A small electric motor in a servo drives its gear train through this first pinion. Heights are in mm from the step on the motor shaft where its flat begins.

- Shaft: 1.2 across, with a flat 0.5 from the axis, from 0 to 2.0, where the shaft ends.
- Driven wheel: 42 teeth, module 0.3, 20 deg, profile shift -0.5, axis 7.65 away, face from 1.0 to 1.8. The ratio is 42 : 9.
- Room: a 3.8 bore round the shaft, closed at 2.2. The motor goes in from below with the pinion already on it.
- Load: 17 mN m at stall, in both directions; up to 23,600 rpm, greased.
- 1,500 a year.

The ratio fixes nine teeth, and nine teeth undercut unless the profile shift is at least 0.47. I use +0.5, which also balances the wheel's -0.5 and keeps the standard 7.65 mm centre distance.

The tip is 3.5 mm, so the pinion passes through the 3.8 mm bore with 0.15 mm all round. The root is 2.25 mm, which leaves about 0.5 mm of steel over the bore. That is too little for a set screw. The bore follows the shaft's flat, which carries the torque, with a 0.01 mm gap for retaining compound.

The wheel needs only 0.8 mm of face, but the pinion is 2 mm long to use the whole flat. Tooth force is small, 17 / 1.35 = 12.6 N, but on 0.8 mm of face and flanks this sharply curved it makes about 1,260 MPa of contact pressure at stall. That is about twice what annealed 420 bears before it yields, so the teeth must be hard; the speed adds wear. It is turned from stainless 420 bar, broached, hobbed and hardened.

The part in FreeCAD (millimetres):

```python
"""Motor pinion. It slides onto the shaft's flat, down to the step; retaining compound holds it there."""

import math
import FreeCAD as App
import Part
from FreeCAD import Vector


class Gear:
    def __init__(self, module, teeth, shift, tip_d, backlash):
        self.module = module
        self.teeth = teeth
        self.shift = shift
        self.tip_d = tip_d
        self.backlash = backlash


shift = 0.5
pressure_angle = 20
motor_backlash = 0.008
motor_gear = Gear(0.3, 9, shift, 3.5, motor_backlash)
motor_pinion_z = (-1.7, 0.3)
motor_shaft_d = 1.2
motor_flat = 0.5
bond_line = 0.01


def polar(r, angle):
    return Vector(r * math.cos(angle), r * math.sin(angle), 0)


def span(levels):
    return levels[1] - levels[0]


def flank(gear):
    """Radius and half the tooth's angle at five points of the involute, from the base circle out."""
    alpha, pitch_r = math.radians(pressure_angle), gear.module * gear.teeth / 2
    base_r = pitch_r * math.cos(alpha)
    thickness = gear.module * (math.pi / 2 + 2 * gear.shift * math.tan(alpha)) - gear.backlash
    at_base = thickness / (2 * pitch_r) + math.tan(alpha) - alpha
    rolls = [math.sqrt(((gear.tip_d / 2 / base_r) ** 2 - 1) * k / 4) for k in range(5)]
    return [(base_r * math.hypot(1, t), at_base - t + math.atan(t)) for t in rolls]


def root_d(gear):
    return gear.module * (gear.teeth - 2.5 + 2 * gear.shift)


def spline(points):
    curve = Part.BSplineCurve()
    curve.interpolate(points)
    return curve.toShape()


def gear_outline(gear):
    """Involute teeth with round roots; the first tooth points along +x."""
    pitch = 2 * math.pi / gear.teeth
    side = flank(gear)
    rising, falling = [polar(r, -half) for r, half in side], [polar(r, half) for r, half in reversed(side)]
    tooth = [
        spline(rising),
        Part.Arc(rising[-1], Vector(gear.tip_d / 2, 0, 0), falling[0]).toShape(),
        spline(falling),
        Part.Arc(falling[-1], polar(root_d(gear) / 2, pitch / 2), polar(side[0][0], pitch - side[0][1])).toShape(),
    ]
    edges = [
        edge.rotated(Vector(0, 0, 0), Vector(0, 0, 1), 360 * k / gear.teeth)
        for k in range(gear.teeth)
        for edge in tooth
    ]
    return Part.Face(Part.Wire(edges))


def flatted_bore(height):
    """The motor pinion's bore, which fits the shaft's flat."""
    bore = Part.makeCylinder(motor_shaft_d / 2 + bond_line, height)
    flat = Part.makeBox(
        motor_shaft_d, motor_shaft_d, height, Vector(motor_flat + bond_line, -motor_shaft_d / 2, 0)
    )
    return bore.cut(flat)


height = span(motor_pinion_z)
teeth, bore = gear_outline(motor_gear), flatted_bore(height)
pinion = teeth.extrude(Vector(0, 0, height)).cut(bore)

result = pinion
Part.show(result)
```
